- Shelf that joins a rear castor to the side of a vehicle's rocker plate.
- Datum: the castor's swivel axis, with the castor's top face as zero height.
- The rocker plate's flat inner face stands 51 mm outboard; the shelf is welded to it. That plate is 32 mm deep here, from 16 below to 16 above zero.
- Castor top plate: 64 mm lengthwise, 95 mm across, 4 mm thick, with four holes for M8 at 44 × 74. There is no room for a spanner above.
- Ceiling: a platform 28 mm above zero; the shelf rises up to 12 mm towards it.
- For recovery, an M8 screw presses down on the shelf 30 mm behind the axis and 15 mm inboard, with about 0.6 kN when the vehicle is empty. Parked, its tip is 25 mm above zero.
- Load: 1.1 kN upward, at a wheel contact up to 28 mm off the axis in any direction.
- 400 a year.

The shelf is a cantilever from the rocker plate. In the worst case the castor has turned inward, and 1.1 kN acts 79 mm from the weld. A 90 mm wide, 12 mm thick plate then sees 87 N m/(90 × 12²/6 mm³) = 40 MPa. Mild steel S235 carries that easily and welds well to the rocker plate.

The weld beneath the shelf has little room. The castor's plate ends 51 − 95/2 = 3.5 mm from the rocker plate, so a usual 5 mm fillet would foul it by 1.5 mm, and the upward load pulls on just that side of the joint, so this weld can't be left out. The shelf's lower edge at the rocker plate therefore has a milled 5 mm × 45° bevel, which is welded full and ground flush with the underside, as the castor's plate covers 1.5 mm of it.

With 12 mm of thickness and 12 mm of rise, it still clears the platform by 4 mm, and the tip of the parked recovery screw by at least 1 mm.

The outline is 90 × 100 mm, laser-cut, so the castor's plate is supported over its whole face. The two free corners are rounded 8 mm. The recovery screw lands on solid steel, clear of the threads.

The four M8 holes are tapped right through, so the screws go in from below and need no nuts. Tapping follows welding, which would otherwise distort the threads.

CAD program (build123d, mm):

```python
"""Castor perch.

The origin is the middle of the outline, in the underside, which lies on the castor's top face.
x runs lengthwise, z up, and the edge at y = +50 is welded to the rocker plate.
That edge is bevelled below, for a weld that is ground flush with the underside.
The castor's swivel axis is at x = 0, y = -1.
"""

from collections import namedtuple
from build123d import *

REAR_CASTOR_Y = 195
Castor = namedtuple("Castor", "d w trail high plate pitch")
REAR_CASTOR = Castor(75, 32, 28, 100, (64, 95), (44, 74))
ROCKER_Y = 246
ROCKER_FILLET = 8
PERCH_L, PERCH_W, PERCH_T = 90, 100, 12  # carries the rear castor
PERCH_BEVEL = 5  # a fillet weld here would foul the castor's plate


def shifted(points, by):
    return [(x + by[0], y + by[1]) for x, y in points]


def grid(pitch, centre=(0, 0)):
    return shifted([(a * pitch[0] / 2, b * pitch[1] / 2) for a in (-1, 1) for b in (-1, 1)], centre)


PERCH_SCREWS = grid(REAR_CASTOR.pitch, (0, REAR_CASTOR_Y - ROCKER_Y + PERCH_W / 2))


def holes(d, points):
    with Locations(*points):
        Circle(d / 2, mode=Mode.SUBTRACT)


with BuildPart() as perch:
    with BuildSketch() as outline:
        Rectangle(PERCH_L, PERCH_W)
        fillet(outline.vertices().group_by(Axis.Y)[0], ROCKER_FILLET)
        holes(8, PERCH_SCREWS)
    extrude(amount=PERCH_T)
    chamfer(perch.edges().filter_by(Axis.X).group_by(Axis.Z)[0].sort_by(Axis.Y)[-1], PERCH_BEVEL)

result = perch.part
```
